- A narrow cabinet door in front of a computer, opened by hand to about 100°.
- Opening: 184.5 mm wide and 518 mm high. Datum: its lower left corner, on the cabinet's front face. The closed door lies flush with that face.
- Hinge: an upright axis 11 mm right of the datum and 9 mm behind the face. Floor and lintel each take a 6 mm pin with a 4 mm shoulder and a 10 mm head, screwed in from the door's inside. The lower pin carries a 1.6 mm nylon washer.
- A frame post stands behind the face, 13.5 mm to the left of the hinge axis.
- Magnet catch, 40 N, on the floor: its face is 18 mm behind the front, its middle 142 mm from the datum.
- Bought recessed pull, upright at mid-height, 146 mm from the datum: cut-out 34 x 88 mm, 15 mm deep.
- Indoor factory air, frequent handling. Yearly need: 60.

Sixty doors a year don't pay for a press tool, so the door is laser-cut from 1.5 mm sheet and folded. It has to be plain steel, because the magnet pulls on the edge of its lower flange; aluminium or 304 would not hold. Powder coat protects it.

The leaf is 180 x 514 mm, which leaves 2 mm at the hinge side and 2.5 mm at the free edge. It rests on the washer, with 1.6 mm below it and 2.4 mm above.

Four flanges make it a tray 18 mm deep. They stiffen the thin sheet, reach the catch, hide the 15 mm pull and carry the hinge, so no separate hinge is needed.

The pins pass through 6.3 mm holes in the top and bottom flanges, 9 mm from the edge and 9 mm behind the face. There the 10 mm heads fit inside the tray, and the rounded front corner swings on a radius of 11.5 mm, clear of the post at 13.5 mm. Both holes are drilled in line after folding, since errors in the bends would otherwise tilt the axis.

CAD program (build123d, mm):

```python
"""Front door. Its origin is the middle of its outer face, 92 mm right of the brief's datum and 259 mm above it; x points right, y up and z out of the cabinet."""

import math
from functools import cache
from build123d import *

SILL_Z = 80
SKIN = 1.5
GAP = 2
RAIL = 40
FLOOR_T = 2
FLOOR_Z = SILL_Z + RAIL + FLOOR_T
BAY_TOP = 640
DOOR_T = 18
DOOR_PIN = 9
FRONT_DOOR = (180, BAY_TOP - FLOOR_Z - 2 * GAP)
DOOR_PULL_X = 54
PULL_CUT = (88, 34)
RIGHT, BACK, UP = Vector(1, 0, 0), Vector(0, 1, 0), Vector(0, 0, 1)
SIDES, CUT = (-1, 1), Mode.SUBTRACT


def facing(point, way):
    """A place whose z points along way; where that is level, its y points up."""
    way = Vector(way).normalized()
    return Plane(point, x_dir=RIGHT if abs(way.Z) > 0.999 else UP.cross(way), z_dir=way).location


def span(size, middle=0):
    return middle - size / 2, middle + size / 2


def outline(*corners):
    """A closed sketch through corners (u, v), rounded where a corner is (u, v, radius)."""
    marks = []
    for before, corner, after in zip(corners[-1:] + corners[:-1], corners, corners[1:] + corners[:1]):
        point = Vector(corner[:2])
        if len(corner) == 2:
            marks.append([point])
            continue
        back, on = (Vector(before[:2]) - point).normalized(), (Vector(after[:2]) - point).normalized()
        half, radius = math.radians(back.get_angle(on)) / 2, corner[2]
        reach, rise = radius / math.tan(half), radius / math.sin(half) - radius
        marks.append([point + back * reach, point + (back + on).normalized() * rise, point + on * reach])
    return lines_and_arcs(marks)


def lines_and_arcs(marks):
    """A closed sketch through corners [point] and arcs [start, middle, end], joined by straight lines."""
    with BuildSketch() as sketch:
        with BuildLine():
            for mark, following in zip(marks, marks[1:] + marks[:1]):
                if len(mark) == 3:
                    ThreePointArc(*mark)
                if (Vector(following[0]) - Vector(mark[-1])).length > 1e-6:
                    Line(mark[-1], following[0])
        make_face()
    return sketch.sketch


def rectangle(us, vs, radius=0):
    corner = (radius,) if radius else ()
    return outline((us[0], vs[0], *corner), (us[1], vs[0], *corner), (us[1], vs[1], *corner), (us[0], vs[1], *corner))


def folded(thickness, *points, radius=None):
    """The section of a bent sheet: its metal lies to the left of the line through the points."""
    radius, points = radius or thickness, [Vector(p) for p in points]
    lefts = [UP.cross(b - a).normalized() for a, b in zip(points, points[1:])]
    near, far = [], []
    for point, before, after in zip(points, lefts[:1] + lefts, lefts + lefts[-1:]):
        other, turn = point + (before + after) * (thickness / (1 + before.dot(after))), before.cross(after).Z
        bend = [(), ()] if abs(turn) < 1e-6 else [(radius + thickness,), (radius,)][:: 1 if turn > 0 else -1]
        near.append((point.X, point.Y, *bend[0]))
        far.append((other.X, other.Y, *bend[1]))
    return outline(*near, *far[::-1])


def prism(sketch, axis, limits, mode=Mode.ADD):
    """Extrudes a sketch between two limits along X (sketch in y, z), Y (in x, z) or Z (in x, y)."""
    low, high = sorted(limits)
    plane = {"X": Plane.YZ.offset(low), "Y": Plane.XZ.offset(-high), "Z": Plane.XY.offset(low)}[axis]
    extrude(plane * sketch, high - low, dir=plane.z_dir, mode=mode)


def rod(diameter, length, *points, way=UP, mode=Mode.ADD):
    with Locations(*[facing(point, way) for point in points or [(0, 0, 0)]]):
        Cylinder(diameter / 2, length, align=(Align.CENTER, Align.CENTER, Align.MIN), mode=mode)


def bore(diameter, depth, *points, way=UP):
    rod(diameter, depth, *points, way=way, mode=CUT)


def tray(width, height, depth, thickness):
    """A sheet with its face on z = 0 and four flanges folded to -z, relieved at the corners."""
    bend = 2 * thickness
    for axis, across, length, closing in (("Y", width, height, thickness), ("X", height, width, thickness + 0.2)):
        section = folded(thickness, (across / 2, -depth), (across / 2, 0), (-across / 2, 0), (-across / 2, -depth))
        prism(section, axis, span(length - 2 * bend))
        for side in SIDES:
            prism(rectangle((side * across / 2, side * (across / 2 - thickness)), (-depth, -bend - thickness / 2)), axis, span(length - 2 * closing))


@cache
def make_front_door():
    with BuildPart() as door:
        tray(*FRONT_DOOR, DOOR_T, SKIN)
        prism(rectangle(span(PULL_CUT[1], DOOR_PULL_X), span(PULL_CUT[0]), 1), "Z", (-SKIN, 0), CUT)
        bore(6.3, FRONT_DOOR[1], (DOOR_PIN - FRONT_DOOR[0] / 2, -FRONT_DOOR[1] / 2, -DOOR_PIN), way=BACK)
    return door.part


result = make_front_door()
```
